This double gear sits fast on the upright output shaft of a toy's gearbox, a 2 mm steel shaft with a knurl. A 9-tooth acetal pinion drives it 30:9 at a centre distance of 9.75 mm, and it drives a 40-tooth acetal gear 20:40 at 15 mm. All teeth are module 0.5, 20 degrees; the pinion is shifted by +0.3, the 40-tooth gear not at all. From the gear's lower face, the 40-tooth gear spans heights 0 to 2.3 mm and the pinion 2.8 to 5.6. A bearing post ends 0.1 below, and a neighbour's wheel sweeps above 5.6, from 1.9 mm off the axis outward. The shaft turns at 175 rpm with 18 mN m, and 70 when the motor stalls. The toy makes mist, so the air is damp. Volume is 100,000 a year.

Both mates are acetal, so I mould this gear in nylon, PA6, for low wear. The 30-tooth row is shifted by -0.3 to suit the pinion; the 20-tooth row has no shift.

The weak point is the grip on the shaft. PA6 swells in damp air and its bore loosens, so the bore is 1.92 mm, 4% under the knurled shaft, and grips over nearly the full height of 5.1 mm. It has to hold 70 mN m, which is 70 N at the shaft's surface.

A ring 1.4 mm deep is taken out of the upper face between hub and rim, so that the plastic is more even in thickness and shrinks rounder. A rib crosses this ring and takes the gate 0.6 mm below the face. Even a 0.5 mm vestige then stays clear of the wheel that sweeps 0.5 mm above.

CAD program (build123d, mm):

```python
"""Drive gear, drawn at its height in the toy: its lower face lies at z = 36.8, and its axis is z."""

import math
from functools import cache
from build123d import *

DRAFT, PIN_DRAFT = 1, 0.6  # degrees: on walls, and on ribs, bosses and bores
VESTIGE = 0.5
PIN_GATE_D, GATE_WELL_D, GATE_SINK = 1, 2.4, 0.6  # a gear's gate is sunk where its face runs close to another piece
SHAFT_D = 2
DRIVE_BORE = 1.92  # grips the shaft's knurl tightly, because PA6 swells with damp
MODULE, BACKLASH, SHIFT = 0.5, 0.1, 0.3
DRIVE_TEETH = (30, 20)
LAYERS, FACE_WIDTH = (36.8, 39.6, 42.4, 45), 2.3  # underside of each layer of gears
DRIVE_GATE = (3.7, 0)
GATE_RIB = 1.4


def slope(degrees):
    return math.tan(math.radians(degrees))


def polar(radius, degrees, centre=(0, 0)):
    return centre[0] + radius * math.cos(math.radians(degrees)), centre[1] + radius * math.sin(math.radians(degrees))


def oblong(x0, x1, y0, y1):
    return [(x0, y0), (x1, y0), (x1, y1), (x0, y1)]


def level(outline, z):
    return [(x, y, z) for x, y in outline]


def grown(outline, by):
    """A polygon with each side moved outward."""
    points = [Vector(*p) for p in outline]
    sense = math.copysign(1, sum(a.cross(b).Z for a, b in zip(points, points[1:] + points[:1])))
    normals = [(b - a).normalized().cross(Vector(0, 0, sense)) for a, b in zip(points, points[1:] + points[:1])]
    moved = [p + (m + n) * (by / (1 + m.dot(n))) for p, m, n in zip(points, normals[-1:] + normals, normals)]
    return [(p.X, p.Y) for p in moved]


def faceted(*rings):
    """A ruled loft through polygons, with flat facets wherever four corners lie in a plane."""
    rings = [[Vector(p) for p in ring] for ring in rings]
    faces = [Face(Wire.make_polygon(ring)) for ring in (rings[0], rings[-1])]
    for low, high in zip(rings, rings[1:]):
        for a, b, c, d in zip(low, low[1:] + low[:1], high[1:] + high[:1], high):
            flat = abs((c - a).cross(d - b).normalized().dot(b - a)) < 1e-8
            faces.append(Face(Wire.make_polygon([a, b, c, d])) if flat else Face.make_surface_from_curves(Edge.make_line(a, b), Edge.make_line(d, c)))
    return Solid(Shell(faces)).fix()


def prism(outline, z0, z1, draft=DRAFT):
    """A drafted extrusion: the outline lies at z0, and narrows toward z1."""
    return faceted(level(outline, z0), level(grown(outline, -abs(z1 - z0) * slope(draft)), z1))


def rib(x0, x1, y0, y1, z0, z1):
    return prism(oblong(x0, x1, y0, y1), z0, z1, PIN_DRAFT)


def turned(profile, at=(0, 0)):
    """A profile of (radius, z) revolved about an upright axis."""
    return Pos(*at) * Solid.revolve(Face(Wire.make_polygon([(r, 0, z) for r, z in profile])), 360, Axis.Z)


def post(d, z0, z1, at=(0, 0), draft=PIN_DRAFT):
    """A drafted boss or core pin: d across at z0, and narrower toward z1."""
    return turned([(0, z0), (d / 2, z0), (d / 2 - abs(z1 - z0) * slope(draft), z1), (0, z1)], at)


def bore(d, z0, z1, at=(0, 0), lead=0.3, draft=0.0):
    """A hole or seat, with a lead-in at its mouth z0."""
    way = math.copysign(1, z1 - z0)
    mouth = [(d / 2 + lead, z0), (d / 2, z0 + way * lead)] if lead else [(d / 2, z0)]
    return turned([(0, z0), *mouth, (d / 2 - abs(z1 - z0) * slope(draft), z1), (0, z1)], at)


def pitch_r(teeth):
    return MODULE * teeth / 2


def half_tooth(teeth, shift, radius):
    """Half the angle of a 20 degree involute tooth at that radius."""
    angle, base = math.radians(20), pitch_r(teeth) * math.cos(math.radians(20))
    there = math.acos(min(base / radius, 1))
    return math.degrees((MODULE * (math.pi / 2 + 2 * shift * math.tan(angle)) - BACKLASH) / (2 * pitch_r(teeth)) + math.tan(angle) - angle - math.tan(there) + there)


def toothed(teeth, shift, z0, z1):
    """A spur gear with one tooth on +x."""
    tip, root = pitch_r(teeth) + MODULE * (1 + shift) - 0.06 * (teeth < 12), pitch_r(teeth) - MODULE * (1.25 - shift)
    foot = max(root, pitch_r(teeth) * math.cos(math.radians(20)))
    edges = []
    for k in range(teeth):
        def flank(way, turn=k):
            return [polar(r, 360 * turn / teeth + way * half_tooth(teeth, shift, r)) for r in (root, foot, (foot + tip) / 2, tip)]
        rise, fall = flank(-1), flank(1)
        edges += [Edge.make_three_point_arc(*rise[1:]), Edge.make_line(rise[3], fall[3]), Edge.make_three_point_arc(*fall[1:]), Edge.make_line(fall[0], flank(-1, k + 1)[0])]
        edges += [Edge.make_line(*rise[:2]), Edge.make_line(*fall[:2])] if foot > root else []
    return Pos(0, 0, z0) * Solid.extrude(Face(Wire(edges)), (0, 0, z1 - z0))


def vestige(at, z, way=1):
    """What a sunk gate leaves, at its longest, on a face that looks up (1) or down (-1)."""
    return post(PIN_GATE_D, z, z + way * VESTIGE, at, 0)


def gate_rib(end, z0, z1):
    """Runs out from a gear's hub, and takes its gate."""
    return rib(SHAFT_D - 0.5, end, -GATE_RIB / 2, GATE_RIB / 2, z0, z1)


@cache
def make_drive_gear():
    gated = LAYERS[1] + FACE_WIDTH - GATE_SINK
    with BuildPart() as gear:
        add([toothed(DRIVE_TEETH[1], 0, LAYERS[0], LAYERS[1]), toothed(DRIVE_TEETH[0], -SHIFT, LAYERS[1], LAYERS[1] + FACE_WIDTH)])
        add(bore(DRIVE_BORE, LAYERS[0], LAYERS[2]), mode=Mode.SUBTRACT)
        add(turned([(2.4, LAYERS[2]), (2.5, LAYERS[1] + 0.9), (5, LAYERS[1] + 0.9), (5.1, LAYERS[2])]), mode=Mode.SUBTRACT)
        add([gate_rib(DRIVE_GATE[0] + GATE_WELL_D, LAYERS[1], gated), vestige(DRIVE_GATE, gated)])
    return gear.part


result = make_drive_gear()
```
